In a robot vacuum a spindle turns each mop disc and slides up to lift it. Heights are from the floor with the mop down, in mm.

1. It moves 10 up and 3 down from there.
2. A one-way clutch at z 20 to 25.4 must key to it at every height. Its bore is Ø10.15 with two flats 9.0 apart.
3. A cam surrounds it above z 27, with a bore of Ø10.3. Its track lies between radii 5.4 and 7.3. The ramp is at z 36.4 with the mop down; it lifts the spindle, and a stop beside it turns the spindle with up to 0.5 N m.
4. The disc's stem is a hexagon of 6.2 at z 8, which narrows by 0.6° a side to 5.85 at its end at z 24.6. A steel screw head of Ø5.5, narrowing to Ø3.7, tops it at z 27. A magnet of Ø6 x 3 must hold it there.
5. A spring of Ø6 presses down from z 52.3 on to the magnet.
6. Free height: z 8.2 to 42.3. Wet surroundings.
7. 120,000 a year.

Acetal slides well on the clutch and the cam and takes up little water, so the spindle needs no grease near the wet pad.

It is a sleeve of about Ø10, from z 9 to 42. Two flats run from z 9 to 29. With 10 mm of lift the clutch sits at the spindle's z 10, and with 3 mm of drop it ends at 28.4, so the flats cover both ends of the stroke.

One round lug of Ø3.4 serves as follower for both ramp and stop. At 0.5 N m it carries 0.5 / 0.0061 = 82 N about 1 mm from its root, which is some 22 MPa in bending.

Inside, a hexagon of 6.5, which narrows upward at the stem's own angle, takes the disc's stem with 0.3 of play all the way up, enough for the disc to level itself. Above it, a lip with a hole of 4.9 mm lets the screw's crown touch the magnet. The magnet is pressed in from above and lies under the spring. The mould parts at the lug's middle and needs no slide.

The model, in CadQuery:

```python
"""Mop spindle."""

import math
import cadquery as cq

FINE = 0.6
PRESS = 0.09  # interference of a moulded seat or journal on a bought part; a shoulder or cover keeps the part in
SPINDLE_FLATS = 8.8
LUG_Z, LUG_D, SPINDLE_Z0, SPINDLE_Z1, SPRING_SEAT_Z = 38.2, 3.4, 9, 42, 30


def spun(profile):
    """The profile (radius, z) revolved about the upright axis."""
    return cq.Workplane("XZ").polyline(profile).close().revolve(360, (0, 0, 0), (0, 1, 0))


spindle = spun([(0, SPINDLE_Z0), (4.78, SPINDLE_Z0), (5.05, LUG_Z), (5, SPINDLE_Z1), (0, SPINDLE_Z1)])

# the flats slide in the clutch
flat_y = SPINDLE_FLATS / 2 - 0.2
flats = (
    cq.Workplane("XY", origin=(0, 0, SPINDLE_Z0))
    .pushPoints([(0, j * (flat_y + 7) / 2) for j in (-1, 1)])
    .rect(12, 7 - flat_y)
    .extrude(29 - SPINDLE_Z0, taper=0.55)
)
lug = cq.Workplane("YZ", origin=(4, 0, LUG_Z)).circle(LUG_D / 2).extrude(6.9 - 4)

hexagon = (
    cq.Workplane("XY", origin=(0, 0, SPINDLE_Z0))
    .polygon(6, 2 * 6.5 / math.sqrt(3))
    .extrude(26.4 - SPINDLE_Z0, taper=FINE)
)

# the magnet lies on a lip, under the spring
magnet_r = (6 - PRESS) / 2
spring_r = 6.7 / 2
bore = spun([
    (0, 26),
    (4.9 / 2, 26),
    (4.9 / 2, 27),
    (magnet_r, 27),
    (magnet_r, SPRING_SEAT_Z),
    (spring_r - (SPINDLE_Z1 - SPRING_SEAT_Z) * math.tan(math.radians(FINE)), SPRING_SEAT_Z),
    (spring_r, SPINDLE_Z1),
    (0, SPINDLE_Z1),
])

result = spindle.cut(flats).union(lug).cut(hexagon).cut(bore)
```
